A mains-powered supply for laboratory gels has a voltage button under a flexible film. This part carries the finger's push from the film to a tactile switch on a live circuit board, at up to 170 V peak.

Heights are from the top of the switch stem at rest, on the hole's centre line.

- Switch: flat stem 3.5 mm across, 0.25 mm travel, trips at 1.6 N. With the film, a press takes 2 to 4 N.
- Panel: elliptical hole 15.9 x 7.9 mm, its guiding edge from 1.4 to 2.55 mm up. Elliptical recesses 18.5 x 10.5 mm surround it above and below; stay within that outline under the panel.
- Film: underside at 2.975 mm. It must not load the switch at rest.
- If the film is torn, no straight gap may lead past the part to the board.
- It is dropped into the upturned panel from inside and must stay there until the board is fitted.
- Flame rating V-0; rooms at 4 to 40 °C.
- 2,000 a year.

The part has to pass on a 0.25 mm stroke and insulate the finger from a live board. I mould it in PC-ABS V0, which insulates and meets the flame rating.

The body is a 15.5 x 7.5 mm ellipse, leaving 0.2 mm a side in the hole, and its shape stops it turning. A 1 mm flange, 17.1 x 9.1 mm, reaches 0.6 mm past the hole's edge. It covers the gap even with the key pushed to one side, and stops the key falling through the upturned panel. At rest it sits 0.4 mm below the recess roof, so it does not hold the key down on the switch.

A central pip, 3 mm across at its foot, takes the film's push above the 3.5 mm stem, because a push at the end of the long body would tip it. The pip brings the height to 2.9 mm, 0.075 mm short of the film. That gap is small and the body is solid, so sink and height need checking on the first mouldings.

Every step widens downward, so the mould needs no slides.

The part in CadQuery (millimetres):

```python
"""Oval key."""

import cadquery as cq

OVAL_L = 15.5
OVAL_W = 7.5
KEY_FLANGE, KEY_H, PIP_D, PIP_H = 1, 2.6, 3, 0.3


def key_plan(grow=0):
    return cq.Workplane("XY").ellipse(OVAL_L / 2 + grow, OVAL_W / 2 + grow)


pip = cq.Workplane("XY", origin=(0, 0, KEY_H)).circle(PIP_D / 2).extrude(PIP_H, taper=45)

cap = (
    key_plan(0.8).extrude(KEY_FLANGE)
    .union(key_plan().extrude(KEY_H))
    .union(pip)
)

result = cap
```
